Two identical members close the ends of a grease pump's base, so we need 600 a year.

Each joins two long rails of 30 x 30 x 4 steel angle. Take the floor and the base's centreline as datums. The long rails' outer faces lie 122.5 mm either side of the centreline. Their flat legs are on top at 30 mm and point inward; their other legs stand on the floor. The root inside each angle has a radius of 5 mm. The long rails end flush with our member's outer face.

At one end of the base, an M8 bolt passes through each long rail's flat leg, 20.5 mm from that end and 105.5 mm from the centreline. Its nut, 13 mm across flats, needs a flat seat underneath. These bolts hold down the pump's cast iron foot, which lies on the rails' tops over the full width of 245 mm and reaches to about 2 mm from that end.

Two people lift the empty pump, 58 kg, with one at each end. The heavier end takes about 40 kg. The halls are dusty and unheated.

This member has to close the frame without putting a weld under the M8 nuts. A mitred corner would run its seam right through the nut's seat. So I cope the end rail into the long ones instead.

It is 30 x 30 x 4 angle in S355, level with its neighbours, sawn to 237 and milled at both ends. The flat leg is cut back to 185, where it butts against the edges of the long rails' flat legs. That seam lies 5.5 from the nut's corners. The upright leg keeps the full 237. It passes under those flat legs and meets the long rails' upright legs from inside. Its upper corners are cut off 5 x 5 to clear the round root there.

The rails are welded together and painted afterwards. Before painting, the two top seams under the pump's foot are ground flush, so that the foot lies flat.

The heavier end lifts with 40 kg, or 390 N. In the middle that gives 390 × 237 / 4 = 23 N m. The angle is free to give sideways, so it bends about both its principal axes: that makes about 34 MPa at the upright leg's lower edge, a tenth of S355's yield.

The model, in OpenSCAD:

```openscad
// End rail. x runs across the base from its centreline; y = 0 is the rail's outer face, and z = 0 its top, 30 above the floor.

$fn = 96;

ANGLE = 30;
ANGLE_T = 4;
ANGLE_ROOT = 5;  // EN 10056; bolts and joints clear its round root, which isn't drawn
FRAME_W = 245;
// the end rails are coped into the long ones, so that no seam runs under a nut
END_RAIL_L = FRAME_W - 2 * ANGLE_T;
COPE_X = FRAME_W / 2 - ANGLE;

eps = 0.01;

// Equal angle along x, its heel on the axis, its legs toward +y and -z.
module angle_bar(length) {
    rotate([90, 0, 90])
        linear_extrude(length, center = true)
            polygon([
                [0, 0], [0, -ANGLE], [ANGLE_T, -ANGLE],
                [ANGLE_T, -ANGLE_T], [ANGLE, -ANGLE_T], [ANGLE, 0]
            ]);
}

// The cope at the +x end, with the chamfer that clears the long rail's root.
module cope() {
    end = END_RAIL_L / 2;
    translate([0, ANGLE + eps, 0])
        rotate([90, 0, 0])
            linear_extrude(ANGLE + 2 * eps)
                polygon([
                    [COPE_X, eps],
                    [COPE_X, -ANGLE_T],
                    [end - ANGLE_ROOT, -ANGLE_T],
                    [end + eps, -ANGLE_T - ANGLE_ROOT - eps],
                    [end + eps, eps]
                ]);
}

difference() {
    angle_bar(END_RAIL_L);
    cope();
    mirror([1, 0, 0]) cope();
}
```
